Behind the belly of a small quadcopter, a narrow channel runs between the two rear propeller rings. This part closes it from below and carries the radio receiver.
- Datum: the middle of the motor square; x forward, z up from the floor, in mm.
- Receiver: 17 x 10 x 2.8, 0.8 g, taped on, centred at x -49.5.
- Ring walls: 34.9 in outer radius about (-41, ±41), lower edges at z 11.5.
- One M2 thread faces down at (-64, 0), z 12.8.
- In front, the belly cover is fitted afterwards. Its rim, at z 11.5, ends at x -34.9; a 6.4 mm boss stands over it at (-32.3, 0).
- Two stops face down at z 12.8, at x -37.2, between 4.5 and 6.9 either side of the middle.
- Only one screw, for quick access. It must not block radio waves.
- Yearly need: 3,000.

With a single screw at the rear, the front end has to be held by its neighbours. Two tongues reach forward past the boss to x -31.7 and lie on the belly cover's rim. The stops just behind them keep the end from lifting, so the front end is held once the belly is closed.

For quick access, the cover comes out with the belly closed. With only the rear screw out, it swings down and slides back 2.6 mm to leave the rounded rim. If its sides followed the ring walls all the way forward, the tongues' outer corners would be 13.9 mm apart and meet those walls after about 1.5 mm; the belly cover's four screws would then have to come out first. So the sides run straight forward from the narrowest place to the tongues' tips, 11.4 mm apart. The stops still bear on 1.2 mm of the cover at each side.

Polycarbonate lets the radio through and moulds well at 1.3 mm, which just fills the height from z 11.5 to 12.8. Behind their straight part the sides are arcs of 35.3 mm about the motors, 0.4 mm clear of the ring walls at their edge. At the narrowest place this leaves 11.4 mm, enough for the 10 mm receiver.

A round-ended tab carries the screw, in a 2.4 mm hole that allows for shrinkage. The underside has a panel sunk by 0.3 mm inside a border, and there are two slots of 9 by 1.4 mm.

The model, in build123d:

```python
"""Receiver cover. x and y are the brief's; z = 0 is its underside, 11.5 above the floor."""

from build123d import *

MOTOR_XY = 41
CORNERS = [(1, 1), (1, -1), (-1, -1), (-1, 1)]  # front left, front right, rear right, rear left
MOTORS = [(sx * MOTOR_XY, sy * MOTOR_XY) for sx, sy in CORNERS]
M2_MOULDED = 2.4  # holes in guard and covers take up the scatter of their shrinkage
BELLY_X, LID_X = 32.3, -64
BOSS_D = 5.4
LID_T, LID_ARC, LID_FROM, LID_TO = 1.3, 35.3, -35.7, -61.3
LID_TONGUE = 4
LID_SLOT, LID_SLOT_AT = (9, 1.4), (-52.3, 4.1)


def both_y(half):
    """A row of points and its mirror image in y, as one closed outline."""
    return [*half, *((p[0], -p[1], *p[2:]) for p in reversed(half) if p[1])]


with BuildPart() as lid:
    with BuildSketch():
        with Locations(((LID_FROM + LID_TO + LID_TONGUE) / 2, 0)):
            RectangleRounded(LID_FROM + LID_TONGUE - LID_TO, 21, 1)
        with Locations(*both_y([(0, MOTOR_XY)])):  # arcs behind, straight in front: the tongues can slide back between the rings
            SlotCenterToCenter(2 * MOTOR_XY, 2 * LID_ARC, mode=Mode.SUBTRACT)
        with Locations((LID_X + 1.5, 0)):
            SlotCenterToCenter(3, BOSS_D)
        with Locations((-BELLY_X, 0)):  # leaves two tongues that lie on the belly cover
            Circle(-LID_FROM - BELLY_X, mode=Mode.SUBTRACT)
        with Locations((LID_X, 0)):
            Circle(M2_MOULDED / 2, mode=Mode.SUBTRACT)
        with Locations(*both_y([LID_SLOT_AT])):
            SlotOverall(*LID_SLOT, mode=Mode.SUBTRACT)
    extrude(amount=LID_T)
    with BuildSketch() as panel:  # the sunk panel inside its border
        with Locations(((LID_FROM + LID_TO) / 2, 0)):
            Rectangle(LID_FROM - LID_TO - 2.4, 21)
        with Locations(*MOTORS):
            Circle(LID_ARC + 1.1, mode=Mode.SUBTRACT)
        fillet(panel.vertices(), 0.8)
    extrude(amount=0.3, mode=Mode.SUBTRACT)

result = lid.part
```
